This lid closes a box in which disinfectant is turned to mist, and carries everything that enters it. Places are (x, y) in mm from the robot's axis.
- It lies flush in a 6 mm plate, in an opening of 233 x 133, corners R50.5, centred on (0, 4). A foam gasket 13 wide seals its underside to the box.
- Two mist pipes, 25 outside, 22 bore: (±30, 42).
- Lift buffers at (±89, 40): 250 N in all.
- Blower: outlet 34 x 22 at (-56, -26), M4 screws 22 before and behind.
- Two atomisers on rods, 7 N each: flush M5 screws at (±50, 4).
- Lugs 3 thick and 26 from front to back, held down on the plate by M5 thumb screws at (±128, 4): M4 x 10 screws at (±106, -3) and (±106, 11).
- Level switch M12 x 1.5: (62, -12). Connectors M12: (76, -30), (90, -10). Tubes M10 x 1: (26, -44), (48, -40).
- Chlorine and peroxide mist at 300 Pa, which must not reach the plain steel M4 screws.
- 200 a year.

Sheet PVC bears both disinfectants and takes cement for the pipes. At 200 a year, routing and drilling a plate costs less than a mould with this many cores.

The outline is 232 x 132 mm with R50 corners, 0.5 mm clear of the opening all round. 300 Pa over 0.028 m² is only 8.5 N; the lift's 250 N hangs on the lugs' four M4 threads. It acts 36 mm behind their middle, so the rear two bear most, about 300 N each or 4 MPa.

The blind threads set the thickness. At 12 mm the M4 threads can be 8.2 deep and drilled 9.3, so 2.7 mm stays under the full drill diameter and the steel screws never meet the mist.

The pipes sit in 25.1 mm bores, 10 deep, on a 2 mm ledge that fixes their height and leaves the full 22 mm open. The blower's window is 32 x 18 mm, inside its outlet. The rods' screws are countersunk, so the top stays flat. Connectors get 12.2 mm clearance holes; the switch and tubes seal in their own threads.

The part in FreeCAD (millimetres):

```python
"""Box lid. For service it slides up together with its two mist pipes, and brings both atomisers out of the box."""

import FreeCAD as App
import Part
from FreeCAD import Vector

BOX_Y = 4
LID = (232, 132, 50)
LID_T = 12
LID_THREAD, LID_DRILLED = 8.2, 9.3  # the lid's blind threads keep a wall between their steel screws and the mist
LUG_X = 119
LUG_SCREWS = [(-13, -7), (-13, 7)]
TUBE_THREAD = 10
ATOMISER_X = 50
AIR_IN, BOX_LEVEL, BOX_BARBS, BOX_INLETS = (-56, -26), (62, -12), [(26, -44), (48, -40)], [(76, -30), (90, -10)]  # the energy chain, with the cables to what the lift raises, hangs between the air inlet and the others
INLET_HOLE = 12.2
AIR_WAY, DUCT_SEAT = (32, 18, 4), 2
BLOWER_HOLES = [(AIR_IN[0], AIR_IN[1] + y) for y in (-22, 22)]
DUCT_X = 30
DUCT_Y = 42
DUCT_D = 25
DUCT_WALL = 1.5
PITCH = {2.5: 0.45, 3: 0.5, 4: 0.7, 5: 0.8, 6: 1, 8: 1.25}
CLEAR = {2.5: 2.9, 3: 3.4, 4: 4.5, 5: 5.5, 6: 6.6, 8: 9}
SIDES = (-1, 1)
DUCTS = [(s * DUCT_X, DUCT_Y) for s in SIDES]
STAYS = [(s * ATOMISER_X, BOX_Y) for s in SIDES]
LID_SCREWS = [(s * (LUG_X + u), BOX_Y + v) for s in SIDES for u, v in LUG_SCREWS]


def holes(points, d, depth):
    return [Part.makeCylinder(d / 2, depth, Vector(x, y, LID_T - depth)) for x, y in points]


def countersinks(points, d):
    return [Part.makeCone(1.125 * d, d / 2, 0.625 * d, Vector(x, y, LID_T), Vector(0, 0, -1)) for x, y in points]


def window(x, y, width, height, radius):
    block = Part.makeBox(width, height, LID_T, Vector(x - width / 2, y - height / 2, 0))
    corners = [e for e in block.Edges if e.BoundBox.ZLength > LID_T / 2]
    return block.makeFillet(radius, corners)


lid = window(0, BOX_Y, *LID)
lid = lid.cut(window(*AIR_IN, *AIR_WAY))
lid = lid.cut(holes(DUCTS, DUCT_D + 0.1, LID_T - DUCT_SEAT))
lid = lid.cut(holes(DUCTS, DUCT_D - 2 * DUCT_WALL, LID_T))
lid = lid.cut(holes(LID_SCREWS + BLOWER_HOLES, 4, LID_THREAD))
lid = lid.cut(holes(LID_SCREWS + BLOWER_HOLES, 4 - PITCH[4], LID_DRILLED))
lid = lid.cut(holes(STAYS, CLEAR[5], LID_T))
lid = lid.cut(countersinks(STAYS, 5))
lid = lid.cut(holes([BOX_LEVEL], 12, LID_T))
lid = lid.cut(holes(BOX_INLETS, INLET_HOLE, LID_T))
lid = lid.cut(holes(BOX_BARBS, TUBE_THREAD, LID_T))

result = lid
Part.show(result)
```
